A carcass spreader is bent from 12 mm S355 rod into an inverted V. Its arms slope 39° below the horizontal and end in hooks. We need the strut that stops them from folding together under load.

Take the rod's centre at the apex as datum. The strut's centreline lies 116 mm below it, where the arms' inner surfaces are 292 mm apart. In the overload test each hook carries 1,000 N, 216 mm to the side of the apex, and the strut may neither buckle nor stay bent. It is fixed for good, and the spreader gets painted and used outdoors. Volume is 5,000 a year, so keep the preparation simple.

Taking moments about the apex, the strut is pushed with 1,000 × 216 / 116 = 1,860 N. In 11 mm round rod that is only 20 MPa. Over 292 mm the buckling load is about π² × 210,000 × 719 / 292² = 17 kN, nine times the push.

I use S355, the same steel as the arms, because the strut is welded to them and this steel welds without preheating at this size.

Each end is sawn flat at the arms' 39 degree slope, so the strut is longer along its lower side. A saw cut is cheaper than a hollow end milled to the rod's shape. Flat against round also leaves a natural groove for the weld at front and back. The strut is painted after welding, together with the arms, so that the joint is covered too.

CAD program (CadQuery, mm):

```python
"""Crossbar: the strut between the arms. The origin is its middle, 116 mm below the rod's centre at the apex; X runs along it, Y points up."""

from math import radians, sin, tan
import cadquery as cq

ROD_D = 12
SLOPE = 39
BAR_D = 11
BAR_DROP = 116
APEX_R = 35
BAR_HALF = (BAR_DROP - APEX_R) / tan(radians(SLOPE)) + (APEX_R - ROD_D / 2) / sin(radians(SLOPE))

run = BAR_D / tan(radians(SLOPE))
trapezoid = (
    cq.Workplane("XY", origin=(0, 0, -BAR_D))
    .polyline([
        (-BAR_HALF - run, -BAR_D),
        (BAR_HALF + run, -BAR_D),
        (BAR_HALF - run, BAR_D),
        (-BAR_HALF + run, BAR_D),
    ])
    .close()
    .extrude(2 * BAR_D)
)

bar = (
    cq.Workplane("YZ", origin=(-1.5 * BAR_HALF, 0, 0))
    .circle(BAR_D / 2)
    .extrude(3 * BAR_HALF)
    .intersect(trapezoid)
)

result = bar
```
